Please design the cross-tie inside a crawler's side frame, in line with the front cross beam. The frame is a channel open below: 148 mm between walls, roof underside 267 above the floor, inside bends of 9 mm radius, lower edge at 88. Widths count from its middle.

The beam's end, 180 to 260 high, brings up to 0.7 kN m into one wall, and the tie must lead it across.

These must pass through:
- at assembly, a tensioner with its axis at 209, 112 square with 28 mm corners cut off;
- in service, two yoke arms, outer faces 49.5 out, between heights of 154 and 239;
- the idler's rim, 24 wide, down to a height of 109.

Four 16 mm square rails butt on its front face, 58 to 74 out, centred at 143 and 229. Everything is welded; mud must fall out. Yearly need: 400.

Both walls and the roof have to be tied, yet most of the middle must stay open. The result is a U-shaped plate, laser-cut from 12 mm S355 and welded to walls and roof.

The opening is 116 mm wide, which passes the tensioner with 2 mm a side and leaves 16 mm legs, just the width on which the rails butt. It runs up to the roof, where it narrows to 100 mm so that a strip on each side can be welded there.

Below, the opening closes to a vee with its floor at 104. The idler's rim dips into it with about 5 mm to spare, and a tie 16 mm high remains beneath to hold the walls' lower edges together. The opening's corners are rounded to 20 mm, as the legs bend there. The outer top corners are cut by 9 mm to clear the channel's bends.

CAD program (CadQuery, mm):

```python
"""Diaphragm. Ties both walls and the roof together in line with the front beam. The tensioner passes through it, and the idler's rim dips into its vee."""

import cadquery as cq

FRAME_W, FRAME_T, FRAME_BEND = 160, 6, 9
FRAME_BOTTOM, FRAME_TOP = 88, 273
WALL_IN = FRAME_W / 2 - FRAME_T
DIAPHRAGM_T, PASSAGE_ROUND = 12, 20
PASSAGE = ((16, 104), (58, 162), (58, 245), (50, FRAME_TOP - FRAME_T))  # half of the diaphragm's opening
TENSION_Z = 209


def channel_section(bottom):
    """What fills the channel from its roof down to a height; the corners clear the bends. It counts from the tensioner's line."""
    return (
        cq.Workplane("XY", origin=(0, bottom - TENSION_Z, 0))
        .box(2 * WALL_IN, FRAME_TOP - FRAME_T - bottom, DIAPHRAGM_T, centered=(True, False, False))
        .edges("|Z and >Y")
        .chamfer(FRAME_BEND)
    )


section, half = channel_section(FRAME_BOTTOM), [(y, z - TENSION_Z) for y, z in PASSAGE]
passage = (
    cq.Workplane("XY")
    .polyline(half + [(-x, y) for x, y in reversed(half)])
    .close()
    .extrude(DIAPHRAGM_T)
    .edges("|Z and (not >Y)")
    .fillet(PASSAGE_ROUND)
)
plate = section.cut(passage)

result = plate
```
